We need the piece that sits between the main bearing and the fixed toothed ring of a robot joint's strain wave gear. It clamps the bearing's outer ring and centres the toothed ring. Distances run rearward from the bearing's rear face.

- Bearing outer ring: 90 mm outside with a 0.4 mm chamfer, 74.7 mm inside, standing 0.2 mm proud of the housing's floor.
- Housing: 126 mm bore to 4.8 mm, then 127 mm. Twelve M5 threads in its floor, on a 100 mm circle.
- Toothed ring: 110 mm diameter, 14 mm thick, front face at 26.8 mm, with twelve 5.5 mm holes on the same circle. M5 screws come through it from behind.
- A gear cup of 80.7 mm diameter turns inside and flexes 0.4 mm outward.
- The bearing sees 372 N m of tilt at peak. The gear's torque leaves by another path.

Yearly need: 80.

Concentricity decides the process. The ring is turned from 6061 tube, with both pilots cut in one chucking.

At the front, a flange of 125.96 mm diameter and 3.5 mm length enters the housing's 126 mm bore. At the rear, a 110 mm recess, 2.5 mm deep, takes the toothed ring. The two seats are 26.8 mm apart, as the gear requires.

The 82.8 mm bore leaves about 0.6 mm to the cup at its widest flex. It also leaves a land 2.9 mm wide on the bearing's outer ring. Because that ring stands 0.2 mm proud, the screws squeeze the bearing before the housing's floor can stop them. Tilt adds 2 × 372 / 0.043 = 17 kN over 786 mm², or 22 MPa.

Behind the flange, the outside drops to 113 mm. That leaves 3.7 mm of wall outside the twelve 5.5 mm holes and saves weight in a joint that the arm carries.

CAD program (build123d, mm):

```python
"""Spline seat A. Centres the circular spline, and clamps the main bearing's outer ring.

z runs forward from the joint's rear face; the main bearing's rear face lies at z = 113.5.
"""

import math
from types import SimpleNamespace
from build123d import *

PITCH = {2: 0.4, 2.5: 0.45, 3: 0.5, 4: 0.7, 5: 0.8, 6: 1, 8: 1.25}  # ISO metric coarse
TAP_DRILL = {2: 1.6, 2.5: 2.05, 3: 2.5, 4: 3.3, 5: 4.2, 6: 5, 8: 6.8}
CLEAR = {2: 2.4, 2.5: 2.9, 3: 3.4, 4: 4.5, 5: 5.5, 6: 6.6, 8: 9}  # ISO 273 medium
COUNTERBORE = {2: 4.2, 2.5: 5, 3: 6, 4: 7.5, 5: 9, 6: 10.6, 8: 14}
SUNK_HEAD = 2.24  # ISO 10642, times the thread
BALL_BEARING = {6800: (10, 19, 5), 6801: (12, 21, 5), 6802: (15, 24, 5), 6804: (20, 32, 7)}
PILOT_PLAY = 0.04  # off the diameter of a spigot
BEARING_FIT = 0.008  # interference, on the diameter of a ball bearing's outer ring that is pressed in
BOND_GAP = 0.03  # off the diameter of a seat that retaining compound holds
HOLE_LEAD = 0.3
WALL = 2.5
SPLINE_HOLES = 12
RUNNING_GAP = 0.5
SEAL_LIP = 4  # the housing's wall in front of the main bearing
JOURNAL_END = 3  # the output flange's journal stands this far out of the main bearing; it is threaded for the nut on the inner ring, and its end is the flexspline's seat
CLAMP_GAP = 0.2  # the main bearing's outer ring stands proud of the housing by this, so that the spline seat squeezes it
SPLINE_LIP = 2.5
SPIGOT = (3, 6)  # the rear cover's: wall, least length
SHIM = 1
RING = (2, 4)
BOARD_THICK = 1.6
LARGE_BOARD = SimpleNamespace(name="large", bore=12, radius=48, edge=8, posts=44, angles=(85, 155, 275), screw=3, notch=44, harness=5, bend=15, tie=16.5, plug=20,
                              tip=(3, 22.5), sensor=(-9, -17))


def module_size(**given):
    """A module's given sizes, and the levels and radii that follow from them."""
    s = SimpleNamespace(**given)
    s.radius, s.bore = s.diameter / 2, s.diameter / 2 - WALL
    s.disc_back = s.length - s.disc
    s.front = s.disc_back - RUNNING_GAP
    s.bearing_front = s.front - SEAL_LIP
    s.bearing_back = s.bearing_front - s.bearing[2]
    s.seal_bore = round(s.rollers / 2 + 2)
    s.seal = round(max(s.seal_bore - 4, s.bearing[0] / 2 + 2.5))  # also the shoulder for the main bearing's inner ring
    s.clamp = math.floor(s.rollers - 1) / 2
    s.housing_floor = s.bearing_back + CLAMP_GAP
    s.cup_bottom = s.bearing_back - JOURNAL_END
    s.cup_wall = 0.012 * s.cup
    s.boss_back = s.cup_bottom - round(7 * s.cup_wall, 1)
    s.spline_back = s.cup_bottom - s.cup_length
    s.spline_front = s.spline_back + s.spline_width
    s.gear_front = s.spline_back - 1.5
    s.gear_back = s.gear_front - s.gear_width
    s.plate_front = s.gear_back - SHIM
    s.tube, s.race, s.race_width = BALL_BEARING[s.ball_bearing]
    s.race_seat, s.hub_seat = s.race - BEARING_FIT, s.hub - BOND_GAP
    s.plate_back = s.plate_front - s.race_width - RUNNING_GAP
    s.rim_back = max(s.plate_back, s.seam + SPIGOT[1] + RUNNING_GAP)
    s.spigot_end = s.rim_back - RUNNING_GAP
    s.tube_end = s.plate_back - RING[1] - RUNNING_GAP
    s.spacer = round(s.spline_front - s.gear_back - 2 * s.race_width, 1)
    s.offset = s.gear_module * (s.pinion_teeth + s.gear_teeth) / 2
    s.pinion_tip = s.gear_module * (s.pinion_teeth + 2) / 2
    s.motor_pilot = 2 * s.pinion_tip + 0.5
    s.gear_room = round(max(s.offset + s.motor_pilot / 2 + 0.2, s.cup / 2 + 0.8), 1)
    s.motor_back = s.plate_back - s.motor[1]
    s.brake_back = s.motor_back - s.brake_length
    s.board_front = s.plate_back - s.standoff
    s.board_back = s.board_front - BOARD_THICK
    s.harness = s.board.harness
    s.ratio = s.reduction * s.gear_teeth / s.pinion_teeth
    return s


A = module_size(
    name="A", diameter=132, length=140, step=(116, 26), seam=58, circle=51, mount=(6, 14), dowel=4, pilot=30, disc=9, floor=9, tie=(5, 65), dog=16, passage=16,
    bearing=(60, 90, 13), rollers=74.2, bearing_kn=24.3, bearing_grams=300, ball_bearing=6804,
    frame=32, reduction=160, cup=81.28, cup_length=37.8, spline=110, spline_width=14, spline_circle=50, spline_screw=(5, 65), reducer_grams=850, reducer_torque=137,
    boss=(26, 52), boss_circle=20, boss_screws=8, boss_screw=(8, 25), pin=(5, 20), pin_circle=22.5, collar=4, hub=38, gear_module=0.5, gear_teeth=118, pinion_teeth=18, gear_width=6,
    motor=(42, 36), motor_shaft=5, motor_torque=0.32, motor_rpm=4400, motor_grams=260, motor_screw=(3, 55), motor_lead=3.5, brake_length=10, brake_torque=0.35, brake_grams=70, ear=1.5,
    board=LARGE_BOARD, standoff=30, rated=216, peak=372, speed=25)
DOWN = (0, 0, -1)
HANGING = (Align.CENTER, Align.CENTER, Align.MAX)


def polar(radius, angle, z=0):
    return (radius * math.cos(math.radians(angle)), radius * math.sin(math.radians(angle)), z)


def circle_of(radius, count, z, start=0):
    return [polar(radius, start + 360 * k / count, z) for k in range(count)]


def broken(corners):
    """The points of a closed outline whose corners are (u, v) or (u, v, chamfer)."""
    points = []
    for k, corner in enumerate(corners):
        if len(corner) == 2:
            points.append(tuple(corner))
            continue
        for other in (corners[k - 1], corners[(k + 1) % len(corners)]):
            share = corner[2] / math.dist(corner[:2], other[:2])
            points.append((corner[0] + (other[0] - corner[0]) * share, corner[1] + (other[1] - corner[1]) * share))
    return points


def outline(corners, plane=Plane.XY):
    """A sketch of straight lines."""
    points = broken(corners)
    if sum(a[0] * b[1] - b[0] * a[1] for a, b in zip(points, points[1:] + points[:1])) < 0:
        points.reverse()
    with BuildSketch(plane) as sketch:
        Polygon(*points, align=None)
    return sketch.sketch


def section(corners):
    """The half section of a round piece, as (radius, z)."""
    return outline(corners, Plane.XZ)


def holes(kind, d, depth, points, along=DOWN, blind=False, head=None, sunk=False, lead=HOLE_LEAD):
    """A pattern of holes. kind: drill, ream, bore (to a flat floor), tap or clear (for the screw M d); head: depth of a counterbore; lead: the chamfer of a fit."""
    return SimpleNamespace(kind=kind, d=d, size=CLEAR[d] if kind == "clear" else d, depth=depth, points=points, along=along, blind=blind, head=head, sunk=sunk,
                           lead=lead if kind in ("ream", "bore") else 0)


def drill(patterns):
    """Cuts patterns of holes into the part that is being built."""
    for h in patterns:
        with Locations(*(Plane(p, z_dir=-Vector(h.along)).location for p in h.points)):
            Cylinder(h.size / 2, h.depth, align=HANGING, mode=Mode.SUBTRACT)
            if h.blind and h.kind == "tap":
                Cylinder(TAP_DRILL[h.d] / 2, h.depth + 2 * PITCH[h.d], align=HANGING, mode=Mode.SUBTRACT)
            if h.head:
                Cylinder(COUNTERBORE[h.d] / 2, h.head, align=HANGING, mode=Mode.SUBTRACT)
            if h.lead:
                Cone(h.size / 2, h.size / 2 + h.lead, h.lead, align=HANGING, mode=Mode.SUBTRACT)
            if h.sunk:
                Cone(0.5, SUNK_HEAD * h.d / 2, SUNK_HEAD * h.d / 2 - 0.5, align=HANGING, mode=Mode.SUBTRACT)


def post_points(board, z):
    return [polar(board.posts, angle, z) for angle in board.angles]


def spline_screws(s, z):
    """A screw goes into each hole of the circular spline that no standoff stands over."""
    room = (COUNTERBORE[s.spline_screw[0]] + s.board.screw) / 2 + 1
    return [p for p in circle_of(s.spline_circle, SPLINE_HOLES, z) if all(math.dist(p, post) > room for post in post_points(s.board, z))]


def spline_seat_section(s):
    front, back, room = s.bearing_back, s.spline_front - SPLINE_LIP, round(s.cup / 2 + 0.8, 1)
    pilot, outside = s.bore - 0.5 - PILOT_PLAY / 2, s.spline / 2 + 1.5
    lip = [(s.seal_bore, front, 0.3), (s.seal_bore, front - 2.2), (room - 2.5, front - 2.2), (room, front - 4.7)] if room > s.bearing[1] / 2 - 2.5 else [(room, front, 0.3)]
    return [(outside, back, 0.3), (outside, front - 3.5), (pilot, front - 3.5, 0.2), (pilot, front, 0.3), *lip, (room, s.spline_front), (s.spline / 2, s.spline_front), (s.spline / 2, back, 0.3)]


def spline_seat_holes(s):
    return [holes("clear", s.spline_screw[0], s.bearing_back - s.spline_front, spline_screws(s, s.bearing_back))]


s = A

with BuildPart() as seat:
    revolve(section(spline_seat_section(s)), Axis.Z)
    drill(spline_seat_holes(s))

result = seat.part
```
